- Two of these, one each side, form the drive lever of a toggle clamp.
- Datum: fixed hinge axis at x = 0; the cheek's inner face at both hinges is y = 0, with y outward (mm).
- At x = 0 a 4 mm rivet is fast in the cheek and turns with it.
- At x = 24 the cheek turns on a 4 mm pin.
- Neighbouring plates lie 0.15 inside y = 0. Two rivet heads on them, 5.5 across, cross the lever's line at x = 11 and x = 14.5 and stand out to y = 1.05.
- Load at lock: 817 N of tension between the two axes, with the lever swinging 63° to get there.
- Greased joints, indoor dust.
- 12,000 a year.

A flat cheek would strike the rivet heads, so this one is bowed out 1.6 mm between its hinges, which clears them by 0.55 mm. Moving both hinges out instead would lengthen the pins and bend them more.

The bow costs strength, because the pull no longer runs through the metal. In a section 7.5 × 1.9 mm, 817 N gives 57 MPa of tension and 817 × 1.6 / 4.5 = 290 MPa of bending. About 350 MPa is too much for soft mild steel. The cheek is therefore formed from annealed SAE 1022 strip, listed as S235, and then carbonitrided, for a core that yields at about 700 MPa and hard eyes.

It is blanked and bowed in a die. Both holes are made afterwards, since bending would shift their 24 mm spacing: 4.0 mm for the fixed rivet, 4.1 mm for the turning pin. The bends slope at 30° with a 2.5 mm inside radius. Zinc plating protects it.

The part in CadQuery (millimetres):

```python
"""Lever cheek. One cheek of the drive lever, bowed out to pass over the heads of the arm's rivets."""

from math import cos, radians, sin
import cadquery as cq

LEVER_CENTRES = 24
SHEET = 1.9  # 14 gauge
RIVET_SEAT, PIN_HOLE = 4, 4.1  # reamed: the rivet is driven tight into the first, and the cheek turns on the pin in the second
LEVER_W, LEVER_HEEL, LEVER_CORNER_R = 7.5, 3.8, 1
LEVER_BOW, LEVER_BOW_ANGLE, LEVER_BEND_R = 1.6, 30, 2.5
LEVER_FLAT = 3.3  # from each pin to the start of the bow


def polar(start, length, angle):
    return start[0] + length * cos(radians(angle)), start[1] + length * sin(radians(angle))


def offset_run(rise, angle, radius):
    """The straight between the two bends of an offset in the linkage sheet, and the length of the whole offset."""
    middle, a = radius + SHEET / 2, radians(angle)
    straight = (rise - 2 * middle * (1 - cos(a))) / sin(a)
    return straight, 2 * middle * sin(a) + straight * cos(a)


LEVER_RAMP, LEVER_OFFSET_L = offset_run(LEVER_BOW, LEVER_BOW_ANGLE, LEVER_BEND_R)
LEVER_OUT, LEVER_IN = (LEVER_BOW_ANGLE, LEVER_BEND_R), (-LEVER_BOW_ANGLE, LEVER_BEND_R)
# the last flat runs past the round end, which the outline trims
LEVER_RUN = [LEVER_HEEL + LEVER_FLAT, LEVER_OUT, LEVER_RAMP, LEVER_IN, LEVER_CENTRES - 2 * (LEVER_FLAT + LEVER_OFFSET_L),
             LEVER_IN, LEVER_RAMP, LEVER_OUT, LEVER_FLAT + LEVER_W]


def strip_section(plane, start, direction, run, thickness):
    """The edge view of a bent strip, whose centre line leaves start in that direction; a positive bend turns left."""
    back = [(-step[0], step[1]) if isinstance(step, tuple) else step for step in reversed(run)]
    way, point = direction, polar(start, thickness / 2, direction - 90)
    section = cq.Workplane(plane).moveTo(*point)
    # out along the right side, across the end, and back along the other side
    for side in (run, back):
        if side is back:
            point = polar(point, thickness, way + 90)
            section = section.lineTo(*point)
            way += 180
        for step in side:
            if isinstance(step, tuple):
                angle, radius = step
                turn = 1 if angle > 0 else -1
                radius += thickness * (turn == 1)
                centre = polar(point, radius, way + 90 * turn)
                middle, point = (polar(centre, radius, way - 90 * turn + angle * share) for share in (0.5, 1))
                section = section.threePointArc(middle, point)
                way += angle
            else:
                point = polar(point, step, way)
                section = section.lineTo(*point)
    return section.close()


outline = (
    cq.Workplane("XZ")
    .moveTo(LEVER_CENTRES, -LEVER_W / 2)
    .threePointArc((LEVER_CENTRES + LEVER_W / 2, 0), (LEVER_CENTRES, LEVER_W / 2))
    .lineTo(-LEVER_HEEL + LEVER_CORNER_R, LEVER_W / 2)
    .tangentArcPoint((-LEVER_CORNER_R, -LEVER_CORNER_R))
    .lineTo(-LEVER_HEEL, -LEVER_W / 2 + LEVER_CORNER_R)
    .tangentArcPoint((LEVER_CORNER_R, -LEVER_CORNER_R))
    .close()
    .moveTo(0, 0).circle(RIVET_SEAT / 2)
    .moveTo(LEVER_CENTRES, 0).circle(PIN_HOLE / 2)
    .extrude(LEVER_W, both=True)
)

lever = (
    strip_section("XY", (-LEVER_HEEL, SHEET / 2), 0, LEVER_RUN, SHEET)
    .extrude(LEVER_W / 2, both=True)
    .intersect(outline)
)

result = lever
```
